Eight of these fasten the brackets at both ends of a server rail to its channels, which makes 1.6 million a year.

Each joins two steel sheets of 1.5 mm through 3.1 mm holes. On one side a sliding member passes as little as 0.1 mm above the sheet, so nothing may stand proud there; that sheet is countersunk at 90 degrees to a 5.1 mm mouth, with a 0.5 mm land. The other side is open, with 2 mm of free height.

The worst joint is the front one. There the rack's reaction of 200 N acts about 41 mm ahead of the centre of a group of four, spaced 18 by 17 mm. The joint is never taken apart.

Four rivets share the 200 N and a moment of about 8 N·m. The worst one carries some 200 N, which on a 3 mm shank is 28 MPa in shear. Strength is no problem, so the closing decides the shape.

The tail is upset into the countersink and finishes flush with the sheet, which keeps it out of the sliding member's way. Closed, it fills a cone from 5.1 mm at the face down to the 3 mm shank. The head stays on the open side: 5.5 mm across, so that it covers the 3.1 mm hole by 1.2 mm all round, and 1 mm high, half the free height. The grip is 3 mm, the two sheets together.

At 1.6 million a year I cold head it from wire of the shank's own diameter. C10C is soft enough for the tail to fill the cone. Zinc plating matches the sheets.

CAD program (CadQuery, mm):

```python
"""Channel rivet."""

import cadquery as cq

PLATE = 1.5
SHANK, HOLE, LAND = 3, 3.1, 0.5  # all rivets are upset flush in countersinks that leave this land


def rivet_profile(t, grip, head):
    """Through a grip, upset flush in a sheet of t; head as (diameter, length)."""
    r, cone, under = SHANK / 2, HOLE / 2 + t - LAND, -grip
    return [(0, 0), (cone, 0), (r, r - cone), (r, under), (head[0] / 2, under), (head[0] / 2, under - head[1]), (0, under - head[1])]


CHANNEL_RIVET = rivet_profile(PLATE, 2 * PLATE, (5.5, 1))
channel_rivet = cq.Workplane("XZ").polyline(CHANNEL_RIVET).close().revolve(360, (0, 0, 0), (0, 1, 0))

result = channel_rivet
```
